On a beach cleaner's pickup, each side arm stands 26 mm outside a side rail, and both are steel plates. Two M8 screws, 60 mm apart, clamp each arm to its rail across that gap with about 15 kN apiece. Something has to hold the gap at each screw so that the plates stay parallel. The rail's edge passes 16 mm from the screw's axis. There are four such places on a machine, so 120 pieces a year, and they sit in wet, salty sand.

This is a plain tube in compression, and the only real choice is its outside diameter. I take 20 mm because it is a stock size of bright bar: the outside needs no turning, and the piece is drilled, chamfered and parted off in one clamping. It also stays 6 mm inside the rail's edge.

The bore is 9 mm, the usual clearance for M8. Chamfers of 0.5 mm reduce the end face to 19 mm across, which leaves 220 mm² under 15 kN, or 68 MPa. That is well within S235 and won't dent the plates.

Length is the dimension to watch. All four must be 26 mm alike, or the arms lean when the screws are pulled up, so they are parted off against one stop. Paint keeps the salt off.

The part in build123d (millimetres):

```python
"""Arm spacer."""

from build123d import *

PLATE = 5
LEAD = 0.5  # lead-in chamfers
CLEAR = {3: 3.4, 4: 4.5, 5: 5.5, 6: 6.6, 8: 9, 10: 11, 12: 13.5}
PICKUP_Y, ARM_Y = 349, 385
PICKUP_OUT = PICKUP_Y + PLATE
ARM_GAP = ARM_Y - PLATE - PICKUP_OUT


def revolved(*points, mode=Mode.ADD):
    """A half section of (diameter, z) points, turned about z."""
    add(Solid.revolve(Face(Wire.make_polygon([(d / 2, 0, z) for d, z in points])), 360, Axis.Z), mode=mode)


bore = CLEAR[8]
d = 20
length = ARM_GAP

with BuildPart() as part:
    revolved((bore, 0), (d - 1, 0), (d, LEAD), (d, length - LEAD), (d - 1, length), (bore, length))

result = part.part
```
